Divers hold an underwater scooter by two upright grips, and each grip needs a soft, non-slip face for the palm. The grip's back is 27 mm wide, with 10 mm corner radii, and reaches 16.5 mm behind the grip's middle plane; its wall is 2.5 mm thick. Up its centre line, measured from the lowest, are three open wells, the lower two over screws, at 0, 25 and 49 mm, each 7.0 mm across at the surface and 6.9 mm at 4 mm depth, which must be covered. Two 3 mm holes go through the wall at 12.5 and 37 mm. One hand holds up to 59 N, often in a wet glove, in salt water and sun. The yearly need is 8,000.

A wet glove needs something soft, and a thermoplastic elastomer gives that straight from an injection mould, with no curing.

The pad is 1.3 mm thick and 75 mm long. It wraps round the grip's corners to 7.5 mm behind the middle plane, so its side edges lie beside the palm. Over the last 4 mm at each end it thins to 0.5 mm, which leaves little edge to peel.

Two 3 mm pegs go through the wall's holes. Their barbs are 3.8 mm across and snap open just behind the 2.5 mm wall, so no glue has to last in sea water. Three plugs, 6.85 mm across at the tip, enter the wells by 4 mm and close them. They are hollow, because solid plugs would sink the face over them. The pad pulls off when the grip has to be opened.

CAD program (CadQuery, mm):

```python
"""Grip pad. The palm pad: barbed pegs hold it, and plugs close the three wells.

y runs aft from the grip's middle plane and z up the grip; the lowest well is at z = 33.
"""

import math
import cadquery as cq

WALL = 2.5
DRAFT = 1.0
WELL_D = 6.6
PEG_D = 3.0  # moulded pegs
GRIP_W, GRIP_D, GRIP_R = 27, 33, 10
GRIP_SCREWS = (33, 58)
PAD_FROM, PAD_TO, PAD_T, PAD_PEGS, PAD_RUN_OUT = 25, 100, 1.3, (45.5, 70), (4, 0.8)
TRIGGER_AT = 82


def tan(degrees):
    return math.tan(math.radians(degrees))


def turned(*points):
    """A solid of revolution about y. Each point is an (r, y) corner."""
    return cq.Workplane("XY").polyline(points).close().revolve(360, (0, 0, 0), (0, 1, 0))


def grip_section(wall=0.0):
    """The rear half of the upright grip's section; with a negative wall, the outside of a cover that thick."""
    x, y = GRIP_W / 2 - wall, GRIP_D / 2 - wall
    top = x - y * tan(2.5)
    return (
        cq.Sketch()
        .polygon([(-x, 0), (x, 0), (top, y), (-top, y), (-x, 0)])
        .vertices(">Y")
        .fillet(GRIP_R - wall)
        .reset()
    )


depth = GRIP_D / 2
run_out, inset = PAD_RUN_OUT

# The pad's outside, thinned toward both ends
outside = grip_section(-PAD_T)
cover = (
    cq.Workplane("XY", origin=(0, 0, PAD_FROM + run_out))
    .placeSketch(outside)
    .extrude(PAD_TO - PAD_FROM - 2 * run_out)
)
end = (
    cq.Workplane("XY", origin=(0, 0, PAD_TO - run_out))
    .placeSketch(outside)
    .extrude(run_out, taper=math.degrees(math.atan2(inset, run_out)))
)
cover = cover.union(end).union(end.mirror("XY", (0, 0, (PAD_FROM + PAD_TO) / 2)))

# Room for the grip, and the pad's front edges
grip = cq.Workplane("XY", origin=(0, 0, -8)).placeSketch(grip_section()).extrude(128)
front = cq.Workplane("XY", origin=(0, -1, 0)).box(40, 8.5, 120, centered=(True, False, False))
cover = cover.cut(grip).cut(front)

# Hollow plugs for the wells
plug_r = (WELL_D + 0.25) / 2
plug = turned(
    (1.9 + 4 * tan(DRAFT), depth - 4),
    (plug_r, depth - 4),
    (plug_r + 4.5 * tan(0.8), depth + 0.5),
    (0, depth + 0.5),
    (0, depth),
    (1.9, depth),
)
for up in (*GRIP_SCREWS, TRIGGER_AT):
    cover = cover.union(plug.translate((0, 0, up)))

# Barbed pegs
barb = turned(
    (0, depth + 0.5),
    (PEG_D / 2, depth + 0.5),
    (PEG_D / 2, depth - WALL - 0.05),
    (PEG_D / 2 + 0.4, depth - WALL - 0.05),
    (PEG_D / 2 - 0.4, depth - WALL - 1.8),
    (0, depth - WALL - 1.8),
)
for up in PAD_PEGS:
    cover = cover.union(barb.translate((0, 0, up)))

result = cover
```
